Design the spinning carrier for the two swinging knives of a mower that works between railway rails.

- It is driven at 3,000 rpm with 2.5 N m, 4.4 N m at peak.
- Above it is a hub with a flat face 70 mm across. The shaft inside it has an M10 thread on the axis, and the hub has two M8 threads, 27 mm either side.
- A knife pivots under each end on an M10 bolt, 163 mm from the axis, and must swing freely all round.
- Each knife with its pivot fittings pulls outward with about 1.6 kN.
- The surrounding wall stands 236 mm from the axis.
- It meets stones and sand in wet grass.

The yearly need is 20.

Sand and stones decide the material: 450 HB wear plate, laser-cut and painted. The knives do the cutting, so the carrier needs no edge and stays a flat bar, 370 × 70 × 4 mm. A flat underside lets the knives turn full circle.

The 70 mm width matches the hub's face. Three 10.2 mm holes take the centre bolt and the pivots, and two 8.4 mm holes take the M8 screws. Each end runs 22 mm past its pivot, leaving 17 mm of steel beyond the hole. The corners, rounded to 6 mm, stay within 189 mm of the axis.

At speed, half the bar pulls 0.41 kg × 314² × 0.0925 m = 3.7 kN, and a knife adds 1.6 kN. Across the centre hole, 59.8 × 4 mm carries this at 22 MPa. The shape is symmetrical, so it balances as cut.

The part in CadQuery (millimetres):

```python
"""Blade."""

import cadquery as cq

BLADE = (370, 70, 4)
BLADE_SCREW_R = 27
KNIFE_R = 163  # thrown out, the knives sweep radius 219, inside the surrounding wall at 236

result = (
    cq.Workplane("XY")
    .box(*BLADE, centered=(True, True, False))
    .edges("|Z")
    .fillet(6)
    .cut(
        cq.Workplane("XY")
        .pushPoints([(x, 0) for x in (-KNIFE_R, 0, KNIFE_R)])
        .circle(10.2 / 2)
        .extrude(BLADE[2])
    )
    .cut(
        cq.Workplane("XY")
        .pushPoints([(x, 0) for x in (-BLADE_SCREW_R, BLADE_SCREW_R)])
        .circle(8.4 / 2)
        .extrude(BLADE[2])
    )
)
```
